- One repeating section of an air actuator that curls a finger. Sections are joined in a row, each over one bend of the finger.
- Quantity: 11 per glove, 330,000 a year.
- It spans two clips, 18.5 mm apart on the cloth, with its axis 12 mm above. The cloth between them bends from straight to 45° and rests at 27°.
- Each clip is 7 mm long with a round eye of 10.7 mm, and encloses one joint between sections.
- Every section must fit the next at either end, airtight, and always at the same angle about the axis.
- Air from +105 to -55 kPa; about 10 N of push.
- Not more than 16 mm across.
- Warm hand, 300 strokes a day.

Since sections follow one another, one end has to fit into the other. The front is a 9.4 mm spigot and the rear a socket of 9.3 mm bore. They touch over about 5 mm inside the clip, pressed together and solvent-welded, and pressure from inside tightens the joint. A 0.5 mm flat on both sets the angle. The socket is 10.5 mm outside, which leaves 0.2 mm in the clip's eye.

Between the ends are four folds, 15.5 mm over the crests and 9.4 mm over the valleys, which give about 10 N at 105 kPa: the air acts on the mean of their inner diameters, 14.3 and 8.2 mm, and so on 99 mm². They are moulded at 27°, so the finger opens by suction and closes by pressure from there.

Blow moulding in soft PVC needs no core and suits 330,000 a year. With only one bend, the section lies close to the straight parison, which helps to keep its 0.6 mm mean wall even. Afterwards the spigot is drilled to 6 mm, and a 118° countersink trims the socket's mouth.

The model, in CadQuery:

```python
"""Bellows length."""

import math
import cadquery as cq

LENGTH = (18.5, 27)
RISE = 12
CREST, VALLEY, FOLDS = 15.5, 9.4, 4
WALL, FOLD_ROUND = 0.6, 0.55  # the mean wall, and the radius of its middle
SOCKET_AT, BUTT, LAP_FIT, KEY, SPIGOT_BORE = -3.3, 2.5, 0.1, 0.5, 6  # a lap, from the middle of its clip; its interference and its flat
MOUTH_CONE, MOUTH_DRILL = 118, 12  # the countersink in which a length of one span begins
NECK = VALLEY - LAP_FIT + 2 * WALL
CLIP_LONG = 7
AXIS = (0, 0, 0), (0, 1, 0)


def bend_radius(span):
    pitch, curl = span
    return (pitch - CLIP_LONG) / 2 / math.tan(math.radians(curl / 2))


def on_bend(span, share):
    """A place on the cloth, so far along from one clip's front face to the next clip's rear face."""
    radius = bend_radius(span)
    return cq.Location((0, CLIP_LONG / 2, -radius), (1, 0, 0), -span[1] * share) * cq.Location((0, 0, radius))


def step(span=LENGTH):
    """From one clip's foot to the next."""
    return on_bend(span, 1) * cq.Location((0, CLIP_LONG / 2, 0))


def shoulder(inset):
    return [(NECK / 2 - inset, BUTT + (WALL - inset) / 3), (VALLEY / 2 - inset, -SOCKET_AT - inset / 3)]


def socket(inset):
    return [(0, SOCKET_AT), (NECK / 2 - inset, SOCKET_AT), *shoulder(inset)]


def spigot(inset):
    """Its end wall keeps it round while it is pushed home."""
    return [(VALLEY / 2 - inset, BUTT - 0.4 - inset / 2), (VALLEY / 2 - 0.4 - inset / 2, BUTT - inset), (0, BUTT - inset)]


def fold_faces(span, inset):
    """Each crest and each valley is a ring of round section, square to the bent axis, and straight flanks join them."""
    half = math.radians(span[1]) * (bend_radius(span) + RISE) / 2 / FOLDS
    across = (CREST - VALLEY) / 2 - 2 * FOLD_ROUND
    slope = math.atan2(across, half) + math.asin(2 * FOLD_ROUND / math.hypot(half, across))
    faces, rims = [], []
    for k in range(2 * FOLDS + 1):
        out = 1 if k % 2 else -1
        place = on_bend(span, k / 2 / FOLDS) * cq.Location((0, 0, RISE))
        centre = ((CREST if k % 2 else VALLEY) - WALL) / 2 - out * FOLD_ROUND
        radius = FOLD_ROUND + out * (WALL / 2 - inset)
        start, end = -slope * (k > 0), slope * (k < 2 * FOLDS)
        first, middle, last = [
            (centre + out * radius * math.cos(a), radius * math.sin(a)) for a in (start, (start + end) / 2, end)
        ]
        ring = (
            cq.Workplane("XY")
            .moveTo(0, first[1])
            .lineTo(*first)
            .threePointArc(middle, last)
            .lineTo(0, last[1])
            .close()
            .revolve(360, *AXIS)
        )
        faces += [face.moved(place) for face in ring.faces("%TORUS").vals()]
        for r, s in (first, last):
            circle = cq.Edge.makeCircle(r, cq.Vector(0, 0, 0), cq.Vector(0, 0, 1))
            rims.append(circle.moved(place * cq.Location((0, s, 0), (1, 0, 0), -90)))
    return faces + [cq.Face.makeRuledSurface(a, b) for a, b in zip(rims[1::2], rims[2::2])]


def neck_faces(place, profile, joint):
    """The skin of a neck, open where it joins the folds."""
    neck = cq.Workplane("XY").polyline(profile).close().revolve(360, *AXIS)
    return [face.moved(place * cq.Location((0, 0, RISE))) for face in neck.faces("not " + joint).vals()]


def flat(place, radius, rear):
    """What a lap's flat takes off below the axis; the flat clocks each length to the last."""
    return (
        cq.Workplane("XY", origin=(-NECK / 2, rear, RISE - radius + KEY - NECK))
        .box(NECK, -SOCKET_AT - rear, NECK, centered=False)
        .val()
        .moved(place)
    )


def bellows_body(span, inset=0):
    """What the outside or the inside of a length encloses."""
    foot, valley = cq.Location((0, 0, 0)), VALLEY / 2 - inset
    behind, ahead = (valley, -CLIP_LONG / 2), (valley, CLIP_LONG / 2)
    faces = [
        *neck_faces(foot, [*socket(inset), ahead, (0, CLIP_LONG / 2)], ">Y"),
        *fold_faces(span, inset),
        *neck_faces(step(span), [(0, -CLIP_LONG / 2), behind, *spigot(inset)], "<Y"),
    ]
    body = cq.Solid.makeSolid(cq.Shell.makeShell(faces)).fix()
    return (
        cq.Workplane(obj=body)
        .cut(flat(foot, NECK / 2 - inset, SOCKET_AT - 1))
        .cut(flat(step(span), valley, SOCKET_AT - inset))
    )


def mouth_cone():
    """Where the countersink is as wide as its drill, and how far its point lies beyond."""
    radius, rim = socket(0)[1]
    slope = 1 / math.tan(math.radians(MOUTH_CONE / 2))
    return rim - (MOUTH_DRILL / 2 - radius) * slope, MOUTH_DRILL / 2 * slope


def bellows(span):
    """A blown length with four folds to each span.

     Lengths are pressed together and solvent-welded, and the clips then snap on over the joints"""
    bore = (
        cq.Workplane("XZ", origin=(0, BUTT, RISE))
        .circle(SPIGOT_BORE / 2)
        .extrude(2 * WALL, both=True)
        .val()
        .moved(step(span))
    )
    start, point = mouth_cone()
    countersink = (
        cq.Workplane("XY", origin=(0, 0, RISE))
        .polyline([(0, start), (MOUTH_DRILL / 2, start), (0, start + point)])
        .close()
        .revolve(360, *AXIS)
    )
    return bellows_body(span).cut(bellows_body(span, WALL)).cut(bore).cut(countersink)


result = bellows(LENGTH)
```
